- Purpose: the warm, hand-filling middle of the grip on the front of a folding corkscrew of at most 120 g.
- Lies on a flat steel liner (z = 0). Points are x/y in mm, x toward the head, y toward the back.
- Flush with the liner. Belly: 13.9/16.3, 26.3/18.5, 40.6/17.6, 57.4/14.6, 68.3/11.3. Back: 9.6/26.1, 21.5/29.3, 33.5/29.5, 47.8/26.9, 63.6/22.7.
- Between two steel bolsters, with arched sections 4.5 mm high. Below about y = 15 the head bolster is only a 1.5 mm plate, sunk for the lever's cheek. Joints are arcs: 14.3/29.5, 15.3/23.7, 20.8/16.7 at the tail; 62.4/24, 66.7/17.9, 68.4/9.5 at the head.
- Two 2 mm pins cross it at 26.6/24 and 54.4/18.7, with formed heads 2.6 mm across.
- The shut lever's foot ends at 67.9/12.6, its inner face 2.1 mm above the liner. It must not rub.
- Hand pressure only; wet hands and wine.
- 3,000 a year.

Steel here would weigh over ten times as much as wood and feel cold. Maple is hard enough to take a small rivet head and a smooth oiled finish. The scale is routed with its grain along the handle, then sanded and oiled. A flat back without undercuts suits the router and gives the glue its full face.

The top is the same 4.5 mm arch as the bolsters, so the joints can be sanded level. The exception is the head joint below about y = 15: there the scale's end stands up to about 2 mm above the sunk plate, and its edge must be rounded by hand.

The pin holes are 2.1 mm, with shallow 118° seats that end 3.7 mm above the liner. Each head therefore starts below the surface of the arch and can be dressed flush with it. Light peening is enough, as the glue holds the wood as well.

Near the lever's foot the arch would stand about 3 mm high, above the cheek's inner face, and just overlap the cheek in plan. A bevel along the belly, widening from x = 54 toward the head, clears it.

The model, in CadQuery:

```python
"""Front scale."""

import math
import cadquery as cq

CROWN, CROWN_FALL, DOME = 4.5, 1, 7  # height of the grip, its fall toward the head, length of the tail's dome
SCALE_PIN_AT = (26.6, 24)
SPRING_PIN_AT = (54.4, 18.7)
RIVET = (2, 2.1, 2.6, 118)
RIVET_SEAT = 3.7
TAIL_TIP, TAIL_SLOPE, HEAD_SLOPE = (0.4, 16.9), 21, 7
BACK = [TAIL_TIP, (1.6, 21.3), (9.6, 26.1), (21.5, 29.3), (33.5, 29.5), (47.8, 26.9), (63.6, 22.7), (76, 20.4), (90, 19.6), (108, 20.9)]
BELLY = [TAIL_TIP, (5, 14.1), (13.9, 16.3), (26.3, 18.5), (40.6, 17.6), (57.4, 14.6), (68.3, 11.3), (80, 9.2), (95, 9.4), (108, 11)]
TAIL_JOINT = [(14.3, 29.5), (15.3, 23.7), (20.8, 16.7)]  # arcs between the scale and the bolsters
HEAD_JOINT = [(62.4, 24), (66.7, 17.9), (68.4, 9.5)]
FACET = [(54, 14.9, 16.8), (70, 10.3, 15.9)]  # bevel on the scale beside the lever's foot: x, y at its bottom, y at its top


def heading(angle):
    return cq.Vector(math.cos(math.radians(angle)), math.sin(math.radians(angle)), 0)


def fair(points, start, end):
    """A smooth line through the points, with its slopes at both ends."""
    return cq.Edge.makeSpline([cq.Vector(*p) for p in points], tangents=[heading(start), heading(end)], scale=False)


def grip_lines():
    """Belly and back, each from the tip of the tail to the head."""
    return fair(BELLY, TAIL_SLOPE - 90, HEAD_SLOPE), fair(BACK, TAIL_SLOPE + 90, HEAD_SLOPE)


def arch(plane, width, height):
    """Arched section of the grip."""
    return (
        cq.Workplane(plane)
        .bezier([(-width / 2, 0), (-width / 2, height * 4 / 3), (width / 2, height * 4 / 3), (width / 2, 0)])
        .close()
        .val()
    )


def crown(sections=48):
    """The one contour that bolsters and scale share."""
    belly, back = grip_lines()
    arches = []
    for k in range(sections):
        share = (k + 0.25) / (sections - 0.75)
        low, high = belly.positionAt(share), back.positionAt(share)
        across, centre = high - low, (high + low) * 0.5
        dome = min((centre - cq.Vector(*TAIL_TIP)).Length / DOME, 1)
        height = (CROWN - CROWN_FALL * max(2 * share - 1, 0) ** 2) * math.sqrt(dome * (2 - dome))
        plane = cq.Plane(origin=centre, xDir=across, normal=across.cross(cq.Vector(0, 0, 1)))
        arches.append(arch(plane, across.Length, height))
    return cq.Workplane(obj=cq.Solid.makeLoft(arches))


def beyond(joint):
    """All that lies on the head's side of a joint."""
    return (
        cq.Workplane("XY")
        .moveTo(*joint[0])
        .threePointArc(joint[1], joint[2])
        .lineTo(joint[-1][0], -5)
        .lineTo(130, -5)
        .lineTo(130, 35)
        .lineTo(joint[0][0], 35)
        .close()
        .extrude(2 * CROWN, both=True)
    )


def countersink(at, pin, top):
    """A pin's hole, with the cone that its head fills up to the height top."""
    _, hole, head, angle = pin
    depth = (head - hole) / 2 / math.tan(math.radians(angle / 2))
    return (
        cq.Workplane("XZ")
        .polyline([(0, 0), (hole / 2, 0), (hole / 2, top - depth), (head / 2, top), (head / 2, top + 2), (0, top + 2)])
        .close()
        .revolve(360, (0, 0), (0, 1))
        .translate((at[0], at[1], 0))
    )


facet = cq.Solid.makeLoft(
    [
        cq.Workplane("YZ", origin=(x, 0, 0))
        .polyline([(bottom, -0.5), (top, CROWN + 0.5), (0, CROWN + 0.5)])
        .close()
        .val()
        for x, bottom, top in FACET
    ]
)

wood = crown().intersect(beyond(TAIL_JOINT)).cut(beyond(HEAD_JOINT)).cut(cq.Workplane(obj=facet))
for at in (SCALE_PIN_AT, SPRING_PIN_AT):
    wood = wood.cut(countersink(at, RIVET, RIVET_SEAT))

result = wood
```
